This crank sits on an upright motor shaft and carries a shaker's platform round a level circle 3 mm across, at up to 1,100 rpm. Heights are in mm from the shaft's 10 mm shoulder; the throw points to +y.

- Shaft above the shoulder: 8 across, 16 long, with a flat 0.5 deep.
- Platform bearing: bore 10, width 12, lower face at 23. Its inner ring is 15.6 across, and its outer ring starts just beyond. A 1.2 washer and an M5 screw clamp it from above.
- Speed disc and balance weights, 6.5 thick together, rest at height 7. They have 16.2 centre holes and M3 screws at (±11, -4).
- The housing's hole, 20 across, lies at 16.5 to 21.5. Below the disc, stay within 48 across.

The platform weighs 3 N and carries up to 10 N; together they pull outward with 1.33 kg x 19.9 m/s² = 26.5 N. The motor gives 0.115 N m. Assembly needs some way to hold the crank while the M5 screw is tightened. 3,000 a year.

Throw and bearing height both come from this one part, so it is turned from a single bar of 11SMnPb30, on two axes 1.5 mm apart.

The 30 mm hub stands on the shaft's shoulder, which carries the weight and fixes the height. The bore is 16.5 mm deep for 16 mm of shaft, so the shaft's end cannot hold it up. An M4 set screw on the flat only has to pass the torque.

A 16 mm neck runs through the housing with 2 mm to spare all round. It stops at 22 mm, because its far side is 8 + 1.5 = 9.5 mm from the journal's axis and would rub on the bearing's outer ring. A 12.8 mm shoulder, centred on the journal, fills the last millimetre and touches the inner ring alone.

The journal is 9.99 mm across and 11.7 long, 0.3 shorter than the bearing, so the washer clamps the ring and not the journal.

A 4 mm hole in the hub, 8 mm deep, takes a bar that holds the crank during assembly.

CAD program (CadQuery, mm):

```python
"""Eccentric."""

from math import radians, tan
import cadquery as cq

ORBIT = 3
THROW = ORBIT / 2
MOTOR_Z = 55
SHAFT_D = 8
SHAFT_STEP = (10, 4)
HUB_D, HUB_H, HUB_Z, NECK_D, SHOULDER_D, BORE_L, LEAD_IN = 30, 7, MOTOR_Z + SHAFT_STEP[1], 16, 12.8, 16.5, 0.3
TOMMY_D, TOMMY_L = 4, 8  # takes the bar that holds the crank while the journal screw is turned
WEIGHT_SCREW = (11, -4)
BEARING_BORE = 10
BEARING_W = 12
BEARING_Z = 82
JOURNAL_D = BEARING_BORE - 0.01
JOURNAL_L = BEARING_W - 0.3
JOURNAL_TAP = 10
PITCH = {3: 0.5, 4: 0.7, 5: 0.8, 6: 1}


def slope(angle):
    return tan(radians(angle))


def tapped(place, d, depth):
    """A blind metric thread that goes in along -z of place, with its core hole three pitches deeper."""
    r, deep = (d - PITCH[d]) / 2, depth + 3 * PITCH[d]
    return (
        cq.Workplane("XZ")
        .polyline([(0, 0), (0, -deep - r / slope(59)), (r, -deep), (r, -depth), (d / 2, -depth), (d / 2, 0)])
        .close()
        .revolve(360, (0, 0, 0), (0, 1, 0))
        .translate(place)
    )


WEIGHT_SCREWS = [(s * WEIGHT_SCREW[0], WEIGHT_SCREW[1]) for s in (-1, 1)]

seat = BEARING_Z - HUB_Z
top = seat + JOURNAL_L

bore = (
    cq.Workplane("XZ")
    .polyline([
        (0, 0),
        (SHAFT_D / 2 + LEAD_IN, 0),
        (SHAFT_D / 2, LEAD_IN),
        (SHAFT_D / 2, BORE_L),
        (3.9, BORE_L),
        (3.9, BORE_L + 1),
        (0, BORE_L + 1 + 3.9 / slope(59)),
    ])
    .close()
    .revolve(360, (0, 0, 0), (0, 1, 0))
)
weight_screws = cq.Workplane("XY").pushPoints(WEIGHT_SCREWS).circle(1.5).extrude(HUB_H)
set_screw = cq.Workplane("XZ", origin=(0, 0, HUB_H / 2)).circle(2).extrude(-HUB_D / 2)
tommy = cq.Workplane("XZ", origin=(0, -HUB_D / 2, HUB_H / 2)).circle(TOMMY_D / 2).extrude(-TOMMY_L)

eccentric = (
    cq.Workplane("XY")
    .circle(HUB_D / 2)
    .extrude(HUB_H)
    .union(cq.Workplane("XY").circle(NECK_D / 2).extrude(seat - 1))
    .union(cq.Workplane("XY").center(0, THROW).circle(SHOULDER_D / 2).extrude(seat))
    .union(cq.Workplane("XY").center(0, THROW).circle(JOURNAL_D / 2).extrude(top))
    .faces(">Z")
    .edges()
    .chamfer(0.4)
    .cut(bore)
    .cut(tapped((0, THROW, top), 5, JOURNAL_TAP))
    .cut(weight_screws)
    .cut(set_screw)
    .cut(tommy)
)

result = eccentric
```
